- An axial fan blows into a slot between two upright sheet plates, which lets the air out to the left, right and top. This part closes the way down, so that no air is lost toward the frame.
- The plates' facing sides are 95 mm apart. Both are 2 mm steel.
- The fan's duct has an inside radius of 265 mm and ends at the front plate.
- Below the fan's axis lies a frame 400 mm wide, centred on it.
- The air should meet no step where it leaves the duct.
- Wet with spray chemicals in use.
- 200 a year, one in each machine.

The part carries on the duct's wall across the slot, so its inside radius is the duct's 265 mm and its width the slot's 95 mm. Air leaving the fan then finds no edge to trip over.

It spans 100°, centred at the bottom. Its ends stand 2 × 265 × sin 50° = 406 mm apart, just wider than the 400 mm frame, so the frame lies in its shadow while both sides of the slot stay open.

Only air pressure loads it, and both curved edges are held by welds to the plates, so 1.5 mm DC01 is enough. The blank is a rectangle of 464 × 95 mm with one hole, laser-cut and rolled to one radius. It needs no flanges: it is welded in and coated with the outlet.

Between the plates it forms a trough. Without a drain, spray would stand along its lowest line and against the weld to the back plate, and could only creep off forward through the duct. So the blank has a 10 mm hole at its centre, which is the lowest point once it is welded in, right above the drain in the outlet's floor. The hole's 79 mm² is under 0.1% of the slot's open area, so the air lost there doesn't matter. When the machine leans 5° toward the back plate, about 4 ml stays behind the hole until it stands level again. A hole nearer that plate would catch this too, but a central one lets the part be welded in either way round.

CAD program (FreeCAD, mm):

```python
"""Blanking plate. Z is the fan's axis and runs from the front plate's inner side to the back plate.
The arc starts at X and turns toward Y; its middle, at 50 degrees, is the bottom in the machine."""

import math
import FreeCAD as App
import Part
from FreeCAD import Vector

SKIN = 1.5
SHROUD_R = 265
SLOT_W = 95
BLANK_ANGLE = 100
DRAIN_D = 10

plate = Part.makeCylinder(SHROUD_R + SKIN, SLOT_W, Vector(0, 0, 0), Vector(0, 0, 1), BLANK_ANGLE)
plate = plate.cut(Part.makeCylinder(SHROUD_R, SLOT_W))

# drain, at the bottom
middle = math.radians(BLANK_ANGLE / 2)
outward = Vector(math.cos(middle), math.sin(middle), 0)
drain = Part.makeCylinder(DRAIN_D / 2, 10, outward * (SHROUD_R - 5) + Vector(0, 0, SLOT_W / 2), outward)
plate = plate.cut(drain)

result = plate
Part.show(result)
```
